A drone that lands on its tail has a hollow tail, 150 to 185 mm wide with rounded corners. Its front and back skins are 0.7 mm thick and flat over a width of 115 to 137 mm. This piece stands upright on the centreline between them, supports both skins along their middle, and carries landing loads from the tail's end block up to a cross frame. It stands in a groove of the block, 1.7 mm wide, 3 mm deep, 20 mm long and open at both ends. The block bears on the middle 27 mm of its foot. Measured up from the groove's floor, the frame's underside is at 104.5 mm. The frame is 1.5 mm thick and has a central slot, 1.7 mm wide, for a tab 6 mm wide. The skins' inner faces are 50.7 mm apart at the floor and 85.4 mm apart at the frame. A hard landing pushes up with 88 N. 300 a year.

The load is a straight push and the room is a tall, narrow wedge, so a flat plate does the job. I rout it from 1.5 mm phenolic laminate, which is stiff, bonds well and fits both the groove and the slot.

Its edges taper with the skins, 0.15 mm short of each for the glue. A 6 mm tab passes through the frame's slot and ends flush with its far face. Round reliefs beside the tab let it seat fully, since a router can't cut a sharp inner corner.

Four windows, each 42 mm long, take out mass. They leave a middle bar 8 mm wide and edge bars at least 6 mm wide. The block pushes under the middle, so I let the middle bar carry everything: 88 N on 8 x 1.5 = 12 mm² makes 7.3 MPa, which is little for this laminate. Buckling sets the limit. With a modulus of 7000 MPa, 8 x 1.5³ / 12 = 2.25 mm⁴ and 42 mm free, one end fixed by its glue and the other taken as hinged, the bar holds 2.05 x π² x 7000 x 2.25 / 42² = 180 N, twice the load. The edge bars are glued to the skins, which also keeps them from buckling.

The model, in FreeCAD:

```python
"""Tail keel. Halves the tail's flat skins and leads a landing's load from the tail block to the tail frame.
Its x runs up the tail, with the groove's floor at x = 66.5. The pod is the drone's hollow body, whose lower end is the tail."""

import math
import FreeCAD as App
import Part
from FreeCAD import Vector

SKIN = 0.7
BOND = 0.15
LINING = SKIN + BOND
PLY, SLOT, TAB = 1.5, 1.7, 6
POD = [(10, 64, 17), (60, 73, 25), (120, 84, 35), (176, 93, 44), (250, 103, 50), (330, 108, 50), (420, 111, 50), (490, 111, 50), (550, 108, 49), (612, 100, 45)]
TAIL_Z = 22
TAIL_FRAME_Z = 171
LATCH_L = 34
BARB_LEAD = 8
KEEL_Z = TAIL_Z + LATCH_L + BARB_LEAD + 2.5
SIDES = (-1, 1)


def steps(start, end, count):
    return [start + (end - start) * k / count for k in range(count + 1)]


def fair(table, s, column=1):
    """The value at s on a fair curve through a table's rows, which never overshoots them."""
    at, value = [row[0] for row in table], [row[column] for row in table]
    rates = [(v - u) / (b - a) for a, b, u, v in zip(at, at[1:], value, value[1:])]
    slopes = [rates[0], *(2 * p * q / (p + q) if p * q > 0 else 0 for p, q in zip(rates, rates[1:])), rates[-1]]
    k = min(max(sum(a <= s for a in at) - 1, 0), len(rates) - 1)
    step = at[k + 1] - at[k]
    t = (s - at[k]) / step
    return (1 + 2 * t) * (1 - t) ** 2 * value[k] + t * (1 - t) ** 2 * step * slopes[k] + t * t * (3 - 2 * t) * value[k + 1] + t * t * (t - 1) * step * slopes[k + 1]


def across(table, s, wall, column=1):
    """What a wall measures in a section, where the table's curve runs at a slant."""
    return wall * math.hypot(1, (fair(table, s + 0.01, column) - fair(table, s, column)) / 0.01)


def pod_height(z, wall=LINING):
    """Half the pod's depth at its middle, less a wall."""
    return fair(POD, z, 2) - across(POD, z, wall, 2)


def symmetric(points):
    """A face on both sides of the x axis, with its points joined by lines."""
    other = [Vector(p.x, -p.y, 0) for p in reversed(points)]
    return Part.Face(Part.makePolygon([*points, *other, points[0]]))


def tab(sheet, x):
    """Adds a tab that stands out from the edge at x into another sheet's slot, with reliefs for the cutter."""
    reach = PLY + 0.1
    sheet = sheet.fuse(Part.makeBox(2 * reach, TAB, PLY, Vector(x - reach, -TAB / 2, 0))).removeSplitter()
    return sheet.cut([Part.makeCylinder(SLOT / 2, PLY, Vector(x + 0.55, side * (TAB / 2 + 0.55), 0)) for side in SIDES])


def window(length, width, radius, x, y):
    """A cutter with rounded corners, centred at x and y."""
    box = Part.makeBox(length, width, PLY, Vector(x - length / 2, y - width / 2, 0))
    upright = [e for e in box.Edges if e.BoundBox.ZLength > PLY / 2]
    return box.makeFillet(radius, upright)


top = TAIL_FRAME_Z - 0.1
keel = symmetric([Vector(z, pod_height(z), 0) for z in steps(KEEL_Z, top, 6)]).extrude(Vector(0, 0, PLY))
keel = tab(keel, top)
for z, side in ((z, side) for z in (KEEL_Z + 27, top - 27) for side in SIDES):
    width = pod_height(z - 21) - 10
    keel = keel.cut(window(42, width, 6, z, side * (4 + width / 2)))

result = keel
Part.show(result)
```
